- Fastens an ear of a brake caliper's housing to the end of its sliding pin. It is undone at each pad change.
- Ear: 10 mm thick, hole 8.5 mm, machined face 24 mm in diameter.
- Pin: M8 x 1.25, tapped 12 mm deep from the ear's far face.
- Tightening: 30 N·m with a 14 mm spanner, the size that also holds the pin.
- It must not work loose through vibration.
- Road salt, water, stones.
- Two in each caliper, 200,000 a year.

At 30 N·m the bolt pulls with about 30/(0.2 x 0.008) = 18.8 kN. Over an M8 thread's 36.6 mm² that is 510 MPa, so I choose boron steel hardened to class 10.9. It is cold headed, thread rolled and zinc plated. Nothing locks the thread: the preload alone must keep it tight, which a vibration test has to confirm.

The shank is 20 mm: 10 mm through the ear and 10 mm into the pin, short of the end of the thread. The first 2 mm under the head stay plain, with a small radius.

A 22 mm flange replaces a loose washer. It spreads the pull over π/4 x (22² - 8.5²) = 323 mm², which is 58 MPa on the ear, and it stays 1 mm inside the edge of the ear's face. The hexagon is 14 mm, and its top is dished for the heading.

The model, in OpenSCAD:

```openscad
// Pin bolt.

$fn = 96;

BOLT_D = 8;
BOLT_L = 20;
BOLT_AF = 14;
BOLT_H = 9.5;
BOLT_FLANGE_D = 22;
BOLT_FLANGE_H = 3;
DISH_D = 12.5;
BOLT_HEAD = [
    [BOLT_FLANGE_D / 2, 0],
    [BOLT_FLANGE_D / 2, 1.6],
    [BOLT_AF / 2 + 1.2, BOLT_FLANGE_H],
    [BOLT_AF / 2 + 1.2, BOLT_H - 1.4],
    [BOLT_AF / 2, BOLT_H],
    [DISH_D / 2, BOLT_H],
    [DISH_D / 2 - 0.6, BOLT_H - 0.9],
    [0, BOLT_H - 0.9]
];

r = BOLT_D / 2;
fillet_r = 0.2;

module body() {
    // the corner between shank and flange
    corner = [
        for (i = [0 : 8])
            let (a = 180 - i * 90 / 8)
            [r + fillet_r + fillet_r * cos(a), -fillet_r + fillet_r * sin(a)]
    ];

    rotate_extrude()
        polygon(concat(
            [[0, -BOLT_L], [r - 0.9, -BOLT_L], [r, 0.9 - BOLT_L]],
            corner,
            BOLT_HEAD
        ));
}

// everything outside the hexagon, above the flange
module around_hexagon() {
    translate([0, 0, BOLT_FLANGE_H])
        linear_extrude(height = BOLT_H)
            difference() {
                circle(r = BOLT_FLANGE_D);
                circle(d = BOLT_AF / cos(30), $fn = 6);
            }
}

difference() {
    body();
    around_hexagon();
}
```
